Outer shell of a toy dinosaur's left thigh. It closes over an inner shell that does the turning, and carries the ankle.

Datum: hip axis; x forward, y up, z outward from the toy's mid-plane, mm.
- Seam with the inner shell: z 40.6, round a styled outline 53 long and 70 high.
- Ankle at (12.1, −37.1). The foot's lug there is 3.6 thick, centred on z 45, with a 5.76 hole. The leg is drawn a full step forward, with the foot level; from there the foot turns 36° toe up. It clears a 12.1 radius round the ankle.
- Inner shell's boss faces: z 42.9 at the ankle, 42.6 at the hip. A 2.2 × 8 tapping screw comes through each, from a seat 1.6 lower.
- Its 2.8 locating post at (25, 2) stands on a boss with its face at z 41.8, and ends at z 46.1.
- A loose bar inside, 4.4 wide, outer face z 42.9, must not drift outward. It runs parallel to the line from hip to ankle. Its ends lie 17 from these two, at 30° above x as drawn and at 66° with the foot turned up. An arm of the lug reaches inside to its lower end, where the bar's pin ends at z 47.
- A 16.4 decorative dome, skirt 2.6 deep, covers the ankle.

Stay inside z 60. The foot may be pulled with 67 N. 100,000 a year.

The shell is seen, dropped and pulled, so I use green ABS with 1.6 mm walls. It draws straight off the seam, and its outer walls have draft.

The ankle pin is part of this shell. It is about 5.6 mm thick, passes through the foot's lug and meets the inner shell's boss. The screw runs up inside it and ties both ends, so the pin works as a supported beam. At 67 N over 4.2 mm the bending is only about 4 MPa. A boss behind the pin leaves the lug 0.3 mm of play on its outer side, and the inner shell's boss leaves as much on the other, 0.6 mm in all.

The lower wall is cut away so that the lug can enter and swing. A second boss takes the hip screw, and a third fits the locating post, so the seam cannot slide.

A thin rib ends 0.3 mm from the loose bar and keeps it in place. The knee bulges to z 56, inside the limit of 60. A seat 16.5 mm wide and 2.6 mm deep takes the dome with room for glue.

The model, in CadQuery:

```python
"""Left thigh's outer shell. It is drawn for the right and mirrored at the end, so outward is -Z in the result, and the seam lies at Z -40.6."""

import math
import cadquery as cq

WALL = 1.6
DRAFT, FINE, SHUT_OFF = 1.0, 0.6, 4  # degrees on walls; on ribs, bosses and bores; where a mould's halves shut on each other
SNUG = 0.04
GLUE = 0.1  # on the diameter of a glued seat: no small piece that a child can pull at is only pressed in
LEAD = 0.3  # lead-in chamfer
THIGH_BLEND = 3
KNEE_BLEND = 4.2
COVE, RIB_COVE = WALL / 2, WALL / 4  # radius of an inside corner between walls, and at the root of a rib or a boss
PILOT = 1.76
PILOT_DEEP = 7.4
BOSS = 4.8
PINION = 10
WHEEL = 32
SLOW = 0.8
SLOW_STEP = SLOW * (PINION + WHEEL) / 2
THROW = 5.5
HIP_SEAT = 41
DOME_D = 16.4
DOME_SKIRT = 2.6
THIGH_SEAM = 40.6
THIGH_FACE = 52
KNEE_FACE = 56
ANKLE_FACE = 53
THIGH = [(-17.8, 1), (-15.5, 7.5), (6.5, 21.3), (15, 21.3), (26.5, 12), (33, -1), (35.5, -16), (34.8, -27), (28.5, -35.8), (15, -38), (3, -25.5), (-4, -26), (-11, -18.5), (-16.2, -7.5)]
KNEE = [(-8.6, -17.5), (-1.5, -8.5), (11, -3), (26, -1.5), (32.6, -12), (32.6, -26), (27, -33.6), (19, -29), (5, -22.5), (-3.2, -23.6)]
ANKLE_D, LEG, ANKLE_PIN = 23.5, 39, 5.6
THIGH_PEG = (25, 2)
BAR_GUIDE = [(6, 8.6), (20, 1.4)]
BAR_Z = (38.5, 42.9)
FOOT_Y = 45
LUG_T = 3.6


def along(start, distance, angle):
    return start[0] + distance * math.cos(math.radians(angle)), start[1] + distance * math.sin(math.radians(angle))


def bearing(start, end):
    return math.degrees(math.atan2(end[1] - start[1], end[0] - start[0]))


STEP = math.degrees(math.atan(THROW / SLOW_STEP))
ANKLE = along((0, 0), LEG, STEP - 90)  # from the hip, in a forward step


def inset(points, by):
    """A polygon with every side moved inward; a third number is the corner's radius."""
    way = math.copysign(1, sum(p[0] * q[1] - p[1] * q[0] for p, q in zip(points, [*points[1:], points[0]])))
    out = []
    for k, p in enumerate(points):
        a, b = (math.radians(bearing(*pair)) for pair in ((points[k - 1], p), (p, points[(k + 1) % len(points)])))
        move = way * by / (1 + math.cos(b - a))
        corner = (p[0] - move * (math.sin(a) + math.sin(b)), p[1] + move * (math.cos(a) + math.cos(b)))
        out.append((*corner, max(p[2] - math.copysign(1, way * math.sin(b - a)) * by, 0.3)) if len(p) > 2 else corner)
    return out


def contour(points, z=0.0, plane="XY"):
    """A closed wire at height z through the points, with their corner radii."""
    runs = []
    for k, p in enumerate(points):
        here = cq.Vector(*p[:2])
        a, b = ((cq.Vector(*q[:2]) - here).normalized() for q in (points[k - 1], points[(k + 1) % len(points)]))
        half, r = a.getAngle(b) / 2, p[2] if len(p) > 2 else 0
        runs.append([here + a * (r / math.tan(half)), here + (a + b).normalized() * (r / math.sin(half) - r), here + b * (r / math.tan(half))] if r else [here])
    outline = cq.Workplane(plane, origin=(0, 0, z)).moveTo(runs[0][0].x, runs[0][0].y)
    for k, run in enumerate(runs):
        if k:
            outline = outline.lineTo(run[0].x, run[0].y)
        if len(run) > 1:
            outline = outline.threePointArc(run[1], run[2])
    return outline.close()


def faceted(*rings):
    """A solid with flat faces through rings of corners."""
    faces = [rings[0], rings[-1]]
    for low, high in zip(rings, rings[1:]):
        faces += zip(low, [*low[1:], low[0]], [*high[1:], high[0]], high)
    skin = cq.Shell.makeShell([cq.Face.makeFromWires(cq.Wire.makePolygon([cq.Vector(*p) for p in f], close=True)) for f in faces])
    return cq.Workplane(obj=cq.Solid.makeSolid(skin))


def slab(points, z0, z1, draft=DRAFT):
    """The outline at z0, extruded to z1; it narrows on the way by the draft, or widens if that is negative."""
    far = inset(points, abs(z1 - z0) * math.tan(math.radians(draft)))
    return faceted([(*p, z0) for p in points], [(*p, z1) for p in far])


def peg(at, d, z0, z1, draft=DRAFT):
    """A round post or hole, d across at z0, with draft up to z1."""
    far = d / 2 - (z1 - z0) * math.tan(math.radians(draft))
    return cq.Workplane(obj=cq.Solid.makeCone(d / 2, far, z1 - z0, cq.Vector(*at, z0)))


def turning(profile, at=(0, 0)):
    """A profile of radius, height and corner radius, revolved about Z."""
    return contour(profile, plane="XZ").revolve(360, (0, 0, 0), (0, 1, 0)).translate((*at, 0))


def post(at, d, z0, z1, draft=FINE):
    """A drafted post from z0 with a lead-in at its tip z1."""
    tip, way = d / 2 - abs(z1 - z0) * math.tan(math.radians(draft)), math.copysign(LEAD, z1 - z0)
    return turning([(0, z0), (d / 2, z0), (tip, z1 - way), (tip - LEAD, z1), (0, z1)], at)


def bore(at, d, z0, z1, draft=0.0):
    """A hole from its mouth z0, which has a lead-in, to z1."""
    way = math.copysign(LEAD, z1 - z0)
    return turning([(0, z0), (d / 2 + LEAD, z0), (d / 2, z0 + way), (d / 2 - abs(z1 - z0) * math.tan(math.radians(draft)), z1), (0, z1)], at)


def pilot(at, z0, deep=PILOT_DEEP):
    """The hole in which a tapping screw cuts its thread."""
    return bore(at, PILOT + 0.06, z0, z0 + deep, 0.5)


def pillar(at, top, root, d):
    """A boss that is d across at its free end and grows toward its root."""
    return peg(at, d, top, root, -FINE)


def bevelled(points, z0, z1, bevel, depth):
    """A drafted slab whose far edge is bevelled."""
    near = inset(points, (z1 - depth - z0) * math.tan(math.radians(DRAFT)))
    return faceted([(*p, z0) for p in points], [(*p, z1 - depth) for p in near], [(*p, z1) for p in inset(near, bevel)])


def blended(body, radius):
    """A faceted body with its edges rounded, but for those that lie at the height of its open side."""
    return body.edges("not <Z").fillet(radius)


def coved(body):
    """A room with the rim of its highest face rounded."""
    return body.faces(">Z").edges().fillet(COVE)


def stripe(line, wide):
    """The outline of a narrow band along a bent line."""
    ways = [bearing(a, b) for a, b in zip(line, line[1:])]
    bends = [(a + math.remainder(b - a, 360) / 2, wide / 2 / math.cos(math.radians(math.remainder(b - a, 360) / 2))) for a, b in zip([ways[0], *ways], [*ways, ways[-1]])]
    return [along(p, half, way + 90) for p, (way, half) in zip(line, bends)] + [along(p, half, way - 90) for p, (way, half) in zip(line, bends)][::-1]


def drum(at, d, z0, face):
    """The round housing of the ankle."""
    return turning([(0, z0), (d / 2, z0), (d / 2 - 0.2, face - 1.8, 2), (DOME_D / 2 + 1.3, face, 2), (0, face)], at)


def dome_seat(at, face):
    return bore(at, DOME_D + GLUE, face, face - DOME_SKIRT)


def knee(*levels, blend=KNEE_BLEND):
    """The thigh's bulge, through its outline at each height and inset."""
    outline = [(*p, blend) for p in KNEE]
    return cq.Workplane(obj=cq.Solid.makeLoft([contour(inset(outline, by), z).val() for z, by in levels], True))


def thigh_room(wall):
    """The room in the outer shell."""
    seat = peg(ANKLE, DOME_D + 2 * wall, ANKLE_FACE - DOME_SKIRT - wall, KNEE_FACE, -DRAFT)
    thigh = blended(bevelled(inset(THIGH, wall), THIGH_SEAM - 1, THIGH_FACE - wall, 3.5 - 0.4 * wall, 3 - 0.4 * wall), THIGH_BLEND - wall).cut(seat)
    bulge = coved(knee((THIGH_SEAM - 1, 0.4 + wall), (THIGH_FACE - 1.8 - 0.4 * wall, 0.7 + wall), (KNEE_FACE - wall, 3.8 + 0.3 * wall), blend=KNEE_BLEND + WALL)).cut(seat)
    ankle = coved(peg(ANKLE, ANKLE_D - 2 * wall, THIGH_SEAM - 1, ANKLE_FACE - DOME_SKIRT - wall))
    return thigh.add(bulge).add(ankle)


def ankle_gap():
    """The foot's lug comes in from below."""
    return slab([ANKLE, along(ANKLE, 16, 212), along(ANKLE, 22, 280), along(ANKLE, 27, 345), along(ANKLE, 27, 24)], FOOT_Y + LUG_T / 2 + 0.5, THIGH_SEAM - 1, -SHUT_OFF)


lug = FOOT_Y + LUG_T / 2 + 0.3
shell = knee((THIGH_SEAM + 2, 0), (THIGH_FACE - 1.8, 0.2), (KNEE_FACE, 3.8)).faces(">Z").edges().fillet(2)
shell = shell.union(blended(bevelled(THIGH, THIGH_SEAM, THIGH_FACE, 3.5, 3), THIGH_BLEND).add(drum(ANKLE, ANKLE_D, THIGH_SEAM, ANKLE_FACE)))
shell = shell.cut(thigh_room(WALL).add(ankle_gap()).add(dome_seat(ANKLE, ANKLE_FACE)))
shell = shell.union(pillar(ANKLE, lug, ANKLE_FACE - DOME_SKIRT - 1, 8).add(post(ANKLE, ANKLE_PIN + 0.06, lug + 1, lug - LUG_T - 0.6, 0.55)))
shell = shell.union(pillar((0, 0), HIP_SEAT + WALL, THIGH_FACE - 1, BOSS + 0.4).add(pillar(THIGH_PEG, THIGH_SEAM + 1.2, THIGH_FACE - 1, BOSS + 0.4)))
shell = shell.union(slab(stripe(BAR_GUIDE, 0.9), BAR_Z[1] + 0.3, THIGH_FACE - 1, -FINE))  # it keeps the loose bar from drifting outward
roots = shell.faces("|Z").filter(lambda face: abs(face.Center().z - (THIGH_FACE - WALL)) < 0.01).vals()
shell = shell.newObject([edge for root in roots for ring in root.innerWires() for edge in ring.Edges()]).fillet(RIB_COVE)
shell = (
    shell.cut(pilot(ANKLE, lug - LUG_T - 0.6, 8.2))
    .cut(pilot((0, 0), HIP_SEAT + WALL))
    .cut(bore(THIGH_PEG, 2.8 - SNUG, THIGH_SEAM + 1.2, THIGH_SEAM + 7, FINE))
)

result = shell.mirror("XY")
```
